Two driven wheels of a toy's swivelling drive unit share one axle, and a crown gear turns it. Distances count along the axle from the middle of the unit. The gear's hub, bored 1.95 mm, must sit from 0.5 to 6.65 mm on the left and may not creep toward the middle. Plain bearings of 2.15 mm lie from 6.7 to 8.1 mm on both sides. The wheel hubs, also bored 1.95 mm, extend from 8.3 mm to blind ends at 12.5 mm. Over the middle, the driving pinion ends 3.6 mm above the axis. The axle runs at 276 rpm with 15 mN m, and sees 81 mN m when everything is held. The toy is built 100,000 times a year.

The bearings and hubs call for a 2 mm pin, 25 mm long, so that both wheels bottom on its ends and keep their track. At a stall the shear stress is 16 x 81 / (3.14 x 8) = 52 MPa, which mild steel bears easily.

The gear is what needs thought. Its mesh depends on where it stands, and a press fit alone leaves that to the operator. A collar 3 mm across and 1 mm wide in the middle gives it a positive stop at 0.5 mm. With a radius of 1.5 mm it passes well under the pinion.

I have it headed from C10C wire: the collar is upset in the blow, so no metal is turned away, and at this number that is the cheapest way to a shoulder. The ends are pointed by 0.2 mm to enter the hubs. The three seats are knurled to carry the torque, and the pin is nickel plated.

The part in CadQuery (millimetres):

```python
"""Drive axle, along z from its right end at z = 0; the middle of the unit lies at z = 12.5."""

import cadquery as cq

PIN = 2
SHOULDER_D = 3
POINT = 0.2
TYRE_Y = (8.5, 12.5)
CROWN_HUB = (0.5, 6.65)

long = 2 * TYRE_Y[1]

result = (
    cq.Workplane("XY")
    .circle(PIN / 2)
    .extrude(long)
    .faces("<Z or >Z")
    .chamfer(POINT)
    .union(
        cq.Workplane("XY", origin=(0, 0, TYRE_Y[1]))
        .circle(SHOULDER_D / 2)
        .extrude(CROWN_HUB[0], both=True)
    )
)
```
